Design the bracket that carries one corner of a drone's load tray on a landing leg.

The leg is a plain 25 mm aluminium tube with a 1 mm wall, leaning outward by 21.5°. It must not be drilled. The bracket slides on from the leg's lower end and is then fixed at the right height, so that the four corners can be levelled.

The tray lies on a level rail, which rests on the bracket. An M4 screw passes straight down through all three, 35.6 mm inward from the leg's axis, measured at the level of that contact. A lock nut goes on from below.

A hard landing puts 100 N downward on the screw's position. The bracket works in rain and spray mist. The yearly need is 800, and only hexagon keys and a spanner should be needed to fit it.

With no hole allowed in the leg, the bracket has to grip by friction. It is a split ring, 18 mm long, with a 25.1 mm bore and a 29 mm outside. Two M2.5 screws, 9 mm apart, close its 1.2 mm slit, so the grip is even along the thin tube. Slackened, the ring slides for levelling.

A tab grows from the ring's inner side, tilted 21.5° against the ring so that its top is level under the tray. It is 12 mm wide and 5 mm thick, with a 4.5 mm hole for the M4 screw. The tab thickens toward the ring, starting 9 mm from the hole's centre. There, 100 N × 9 mm / 50 mm³ gives 18 MPa, and a 5 mm radius eases the corner.

Ring and tab are milled as one piece from 6061-T6. This avoids a weld at an odd angle. Anodising protects it from the spray.

CAD program (build123d, mm):

```python
"""Leg collar. The origin is on the leg's axis, halfway along the ring; z points up along the leg and y outward, so the tab, level in use, is tilted here."""

import math
from build123d import *

CUTTER_R = 3.3                  # inside corners of milled pieces
M25_CLEAR = 2.9
M4_CLEAR = 4.5
LEG_LEAN = 21.5
LEG_SEAT = 25.1
FITTING_D = 29
SIN, COS = math.sin(math.radians(LEG_LEAN)), math.cos(math.radians(LEG_LEAN))
SLIT = 1.2
LUG_OUT = 22
PINCH_R = 18.6
COLLAR_L = 18
COLLAR_LUG_W = 8
COLLAR_SCREW_Z = 4.5
TAB_W, TAB_T, TAB_L, TAB_SCREW, TAB_REACH = 12, 5, 26, 20, 41


def near(shapes, *places, within=0.2):
    """The corners of a sketch that lie at these places."""
    return [v for v in shapes if any(math.dist((v.X, v.Y), p) < within for p in places)]


def on_circle(shapes, r):
    return [v for v in shapes if abs(math.hypot(v.X, v.Y) - r) < 0.01 and abs(v.Y) > 0.01]


def rod(d, start, end):
    start, end = Vector(start), Vector(end)
    return Solid.make_cylinder(d / 2, (end - start).length, Plane(start, z_dir=end - start))


def pinch_ring(lug_w, turn=0):
    """The outline of the ring, with a lug for its two pinch screws."""
    with BuildSketch(mode=Mode.PRIVATE) as ring:
        Circle(FITTING_D / 2)
        Rectangle(lug_w, LUG_OUT, align=(Align.CENTER, Align.MIN))
        fillet(on_circle(vertices(), FITTING_D / 2), CUTTER_R)
        fillet(vertices().group_by(Axis.Y)[-1], 1.5)
    return ring.sketch.rotate(Axis.Z, turn)


def tab_point(along, below=0):
    """A place (y, z) on the collar's level tab, measured inward from the ring's top edge."""
    return -FITTING_D / 2 - along * COS - below * SIN, COLLAR_L / 2 + along * SIN - below * COS


def collar_plan():
    with BuildSketch(mode=Mode.PRIVATE) as plan:
        add(pinch_ring(COLLAR_LUG_W))
        Rectangle(TAB_W, TAB_REACH, align=(Align.CENTER, Align.MAX))
        fillet([v for v in on_circle(vertices(), FITTING_D / 2) if v.Y < 0], CUTTER_R)
    return plan.sketch


with BuildPart() as collar:
    with BuildSketch(Plane.XY.offset(-COLLAR_L / 2)):
        add(collar_plan())
        Circle(LEG_SEAT / 2, mode=Mode.SUBTRACT)
        Rectangle(SLIT, 30, align=(Align.CENTER, Align.MIN), mode=Mode.SUBTRACT)
    extrude(amount=30)
    with BuildSketch(Plane.YZ):
        Polygon((-16, -COLLAR_L / 2), (30, -COLLAR_L / 2), (30, COLLAR_L / 2), tab_point(0), tab_point(TAB_L), tab_point(TAB_L, TAB_T), tab_point(11, TAB_T), align=None)
        fillet(near(vertices(), tab_point(11, TAB_T)), 5)
    extrude(amount=20, both=True, mode=Mode.INTERSECT)
    add(rod(M4_CLEAR, (0, *tab_point(TAB_SCREW, -1)), (0, *tab_point(TAB_SCREW, TAB_T + 1))), mode=Mode.SUBTRACT)
    for z in (-COLLAR_SCREW_Z, COLLAR_SCREW_Z):
        add([rod(M25_CLEAR, (0, PINCH_R, z), (9, PINCH_R, z)), rod(2.5, (0, PINCH_R, z), (-9, PINCH_R, z))], mode=Mode.SUBTRACT)

result = collar.part
```
